A 120 mm long core made of this sheet carries a servo motor's magnets and passes 66 Nm to the shaft.

The shaft's seat is 40.05 mm across, with a keyway 6 mm wide and 2.5 mm deep. Eight magnets stand round the core and four along it. Each covers 38° and has an inner radius of 31 mm, and its long edges are chamfered by 0.5 mm; they are glued on and need locating until the glue sets. The stator's bore is 72 mm.

The stator has twelve slots, so the rotor cogs 24 times a turn. Please cancel that without a second kind of sheet. The flux in the core is nearly steady. The rotor turns at up to 6,000 rpm. We build 4,000 motors a year and want few sheets to handle.

Steady flux causes little loss, so thin electrical steel would be wasted here. Plain DC01, 1.5 mm thick, needs only 80 sheets a rotor. A compound die cuts bore and rim in one stroke, which keeps them concentric.

The bore is 40 mm, +0.025/-0.05, so even the widest one grips the 40.05 mm seat. A tongue 5.9 mm wide and 2 mm high enters the keyway. If it carried all 66 Nm alone, about 1 mm of flat side over 120 mm would bear 28 MPa.

Eight ribs on the 62 mm rim, 3.6 mm wide and 1.5 mm high, locate the magnets with about 0.1 mm of play on each side. The poles stand 3.75° off the tongue. With half the core turned over, the halves lie 7.5° apart, which is half of the 15° cogging period, so their main cogging cancels.

The part in CadQuery (millimetres):

```python
"""Rotor lamination."""

import math

import cadquery as cq

CORE_SEAT_D = 40
KEYWAY_W, KEYWAY_DEPTH = 6, 2.5
CORE_D = 62
CORE_SHEET_T = 1.5  # the magnets' flux stands still in the core, so thick sheets of plain steel do
POLES = 8
POLE_RIB_W, POLE_RIB_H, POLE_RIB_R = 3.6, 1.5, 0.5  # each magnet lies between two ribs, with 0.1 of play
SKEW = 360 / 24 / 4
TONGUE_W, TONGUE_H, TONGUE_R = KEYWAY_W - 0.1, KEYWAY_DEPTH - 0.5, 0.8
POLE_RIB_ANGLE = SKEW + 180 / POLES

ribs = (
    cq.Workplane("XY")
    .polarArray(CORE_D / 2, POLE_RIB_ANGLE, 360, POLES)
    .rect(2 * POLE_RIB_H, POLE_RIB_W)
    .extrude(CORE_SHEET_T)
    .edges("|Z")
    .fillet(POLE_RIB_R)
)

tongue = (
    cq.Workplane("XY")
    .center(0, CORE_SEAT_D / 2)
    .rect(TONGUE_W, 2 * TONGUE_H)
    .extrude(CORE_SHEET_T)
    .edges("|Z")
    .fillet(TONGUE_R)
)

seat = cq.Workplane("XY").circle(CORE_SEAT_D / 2).extrude(CORE_SHEET_T)

result = (
    cq.Workplane("XY")
    .circle(CORE_D / 2)
    .extrude(CORE_SHEET_T)
    .union(ribs)
    .edges("|Z")
    .filter(lambda e: math.hypot(e.Center().x, e.Center().y) < CORE_D / 2 + 0.01)
    .fillet(POLE_RIB_R)
    .cut(seat)
    .union(tongue)
)
```
